This is the deck of a small racing quadcopter. Datum: frame centre, nose to +Y, sizes in mm.

Four arm roots are clamped under it by M3 screws at (±8, ±6) and (±25.3, ±18.8), 1,000 N each. At full thrust an arm pulls up to 56 N at its outer screw. A board stack uses M3 screws on a 30.5 square about the centre. Eight posts, 5 across, stand on it with M3 screws from below, at x ±16.5 and y 87.5, 34.5, −37 and −91. Two upright plates, 1.5 thick, stand at x ±17 on tabs 6 long, centred at y 44.7 and 75.3. They must not shift fore and aft.

Battery and motor leads pass through near the centre. Propeller discs come in to x ±25.5 at y ±80.9. Weight limit 17 g. Carbon and glass fibre can't be cut here. We need 3,000 a year.

Phenolic laminate 1.5 mm thick, drilled and routed, comes to about 15 g. The same plate in aluminium would weigh 29 g, and without windows even the laminate would weigh over 18 g.

The body is 42 mm wide, which leaves 4.5 mm to the propeller discs and 2.9 mm outside each post hole. Only above the arm roots does it swell, to 67 mm over rounded lobes, so that laminate surrounds the screws that hold the arms down. A screw head presses on 17.5 mm², so 1,000 N gives 57 MPa.

Behind the centre, four windows leave an X brace between the post rows, with side rails 6.7 mm wide. Two windows nearer the centre pass the leads.

The tab slots are 1.55 mm wide with round ends. Those ends bear on all four corners of each tab, so the upright plates have no play, either fore and aft or across.

CAD program (build123d, mm):

```python
"""Main plate."""

import math
from build123d import *

PLATE_T = 1.5
M3_CLEAR = 3.2
POST_X = 16.5
POST_ROWS = NOSE_ROW, FRONT_ROW, REAR_ROW, TAIL_ROW = 87.5, 34.5, -37, -91
CLAMP_HOLES = [(8, 6), (25.3, 18.8)]
STACK_PITCH = 30.5  # the 30.5 x 30.5 M3 pattern of 36 mm flight controllers and power boards
STACK_HOLE = (STACK_PITCH / 2, STACK_PITCH / 2)
CENTRE_HOLE_D = 4.5
BODY_HALF_W = 21
LOBE = [(BODY_HALF_W, 34, 20), (36.3, 20.5, 8), (27.3, 9, 12)]
MAIN_NOSE = [(0, 97.5, 20), (BODY_HALF_W, 93.3, 5)]  # pointed like the rear end
MAIN_TAIL = [(BODY_HALF_W, -94.8, 3), (0, -98.6, 20)]
WIRE_WINDOW = [(0, 14.8, 5), (11.5, 21.7, 1.5), (11.5, 24.7, 1.5)]
BRACE_Y = -63.3  # centre of the X brace in the rear deck
BRACE_END = [(0, 5.6, 3), (11.2, 26.2, 2.5)]
BRACE_SIDE = [(3.4, 0, 6), (14.3, -21, 1.5), (14.3, 21, 1.5)]
NOSE_WINDOW = [(0, 63.4, 2.8), (8.4, 81.7, 3.5), (0, 85, 12)]
CHEEK_WINDOW = [(3.3, 59.5, 9), (8.2, 49.5, 2), (13.8, 52, 1.5), (13.8, 65.7, 1.5), (8, 69.2, 2)]
BAY_WINDOW = [(9.9, 36, 1.8), (4.5, 48, 1.8)]
TAB_L = 6
TAB_PLAY = 0.05  # in all, between a tab's faces and the sides of its slot
SLOT_W = PLATE_T + TAB_PLAY
SLOT_L = TAB_L - math.sqrt(SLOT_W ** 2 - PLATE_T ** 2) + SLOT_W  # its round ends bear on the tab's corners, and leave no play fore and aft
TAB_ROWS = (44.7, 75.3)
SIDE_X = 17


def rounded(corners):
    """The face within corners (x, y, radius)."""
    with BuildSketch() as face:
        Polygon(*[(x, y) for x, y, _ in corners], align=None)
        for x, y, radius in corners:
            if radius:
                fillet(face.vertices().sort_by_distance((x, y, 0))[0], radius)
    return face.sketch


def both_sides(half):
    """Corners of the right half, continued round the left."""
    return half + [(-x, y, r) for x, y, r in half[::-1] if x]


def both_flanks(half):
    """Corners above the X axis, continued below it."""
    return half + [(x, -y, r) for x, y, r in half[::-1] if y]


def left_and_right(corners):
    return [rounded(corners), rounded([(-x, y, r) for x, y, r in corners])]


def quartered(points):
    return [(sx * x, sy * y) for x, y in points for sx, sy in ((1, 1), (-1, 1), (-1, -1), (1, -1))]


def camera_bay_cutouts():
    """Four windows, and the slots for the side plates' tabs."""
    with BuildSketch() as cutouts:
        add([rounded(both_sides(NOSE_WINDOW)), rounded(both_sides(BAY_WINDOW)), *left_and_right(CHEEK_WINDOW)])
        with Locations(*[(x, y) for x in (-SIDE_X, SIDE_X) for y in TAB_ROWS]):
            SlotOverall(SLOT_L, SLOT_W, rotation=90)
    return cutouts.sketch


POSTS = [(x, y) for y in POST_ROWS for x in (-POST_X, POST_X)]
ARM_SCREWS = quartered(CLAMP_HOLES)
STACK_HOLES = quartered([STACK_HOLE])

with BuildPart() as plate:
    extrude(rounded(both_sides(MAIN_NOSE + both_flanks(LOBE) + MAIN_TAIL)), amount=PLATE_T)
    extrude(camera_bay_cutouts(), amount=PLATE_T, mode=Mode.SUBTRACT)
    with BuildSketch():
        with PolarLocations(0, 2):
            add(rounded(both_sides(WIRE_WINDOW)))
        with Locations((0, BRACE_Y)), PolarLocations(0, 2):
            add([rounded(both_sides(BRACE_END)), rounded(BRACE_SIDE)])
    extrude(amount=PLATE_T, mode=Mode.SUBTRACT)
    with Locations(*POSTS, *ARM_SCREWS, *STACK_HOLES):
        Hole(M3_CLEAR / 2)
    Hole(CENTRE_HOLE_D / 2)

result = plate.part
```
